Each rear pivot of a prosthetic knee turns on one of these axles. Distances are from mid-width.

- Two aluminium cheeks, from 11 to 20 mm on each side, have reamed 8 mm bores. The axle must slide in and out by hand and stay inside the outer faces.
- A link between them turns on two PTFE-lined bushes of 8 mm bore, which lie from 1.4 to 10.9 mm on each side. Their bores flare over the outer 2 mm, so they carry the axle only out to 8.9 mm.
- An M4 set screw with a flat tip comes in radially, 15.5 mm out in the far cheek. It must stop the axle from turning and from creeping sideways.
- The fitter has to turn the axle to the screw from the near end.
- Load: 4.7 kN at each step, and about 14 kN when the user kneels.
- Sweat and rain.
- 1,600 a year.

Bending rules this axle, because the load crosses from bushes to cheeks. With each bearing evenly loaded, the arm is about 9.6 mm. A step then gives 2,350 N × 9.6 mm / 50 mm³, about 450 MPa. Kneeling gives about 1,300 MPa, close to the limit even for hardened steel, so it has to be proved by test.

I therefore turn it from stainless 420, harden it to 52 HRC and grind it to 7.97 mm, which slides in the bores and suits the lined bushes. It is blackened last.

At 37 mm long, it sits 1.5 mm inside each face. The near end has a 5 mm hexagon socket, 3 mm deep, for turning it. The socket's pilot hole ends 13.7 mm from the middle, outside the plane where link and cheek shear the axle. A 4.2 mm dimple at 15.5 mm takes the set screw's tip. The far end keeps a 3 mm centre hole.

The model, in FreeCAD:

```python
"""Rear axle."""

import math
import FreeCAD as App
import Part
from FreeCAD import Vector

EDGE = 0.5
LEAD_IN = 0.3
AXLE_PLAY = 0.03
REAR_AXLE_D = 8
REAR_AXLE_L = 37
AXLE_AF, AXLE_SOCKET_L, CENTRE_D = 5, 3, 3  # key socket in the near end of a rear axle, centre hole in the far one
DIMPLE_D, DIMPLE_L, DIMPLE_Y = 4.2, 0.6, 15.5  # a set screw in the far cheek holds each rear axle by its dimple


def forward(x, y, z):
    """Places a round piece with its z along +x."""
    return App.Placement(Vector(x, y, z), App.Rotation(Vector(0, 1, 0), 90))


def turned(profile):
    """A solid of revolution about z from points (radius, z)."""
    points = [Vector(radius, 0, z) for radius, z in profile]
    face = Part.Face(Part.makePolygon(points + points[:1]))
    return face.revolve(Vector(0, 0, 0), Vector(0, 0, 1), 360)


def drill_point(diameter):
    return diameter / 2 / math.tan(math.radians(59))


def key_socket(af, depth):
    """A hexagon socket down from z = 0, with its pilot hole."""
    pilot = turned([(0, 0), (af / 2, 0), (af / 2, -depth - LEAD_IN), (0, -depth - LEAD_IN - drill_point(af))])
    corner = af / 2 / math.cos(math.radians(30))
    points = [Vector(corner * math.cos(math.radians(60 * i)), corner * math.sin(math.radians(60 * i)), 0) for i in range(6)]
    hexagon = Part.Face(Part.makePolygon(points + points[:1])).extrude(Vector(0, 0, -depth))
    return pilot.fuse(hexagon).removeSplitter()


r, end, dimple = (REAR_AXLE_D - AXLE_PLAY) / 2, REAR_AXLE_L / 2, DIMPLE_D / 2
axle = turned([(0, -end), (r - LEAD_IN, -end), (r, LEAD_IN - end), (r, end - EDGE), (r - EDGE, end), (CENTRE_D / 2, end), (0, end - CENTRE_D / 2)])
near_end = App.Placement(Vector(0, 0, -end), App.Rotation(Vector(1, 0, 0), 180))
axle = axle.cut(key_socket(AXLE_AF, AXLE_SOCKET_L).transformed(near_end.toMatrix()))
set_screw = turned([(0, 1), (dimple, 1), (dimple, -DIMPLE_L), (0, -DIMPLE_L - drill_point(DIMPLE_D))])
axle = axle.cut(set_screw.transformed(forward(r, 0, DIMPLE_Y).toMatrix()))

result = axle.removeSplitter()
Part.show(result)
```
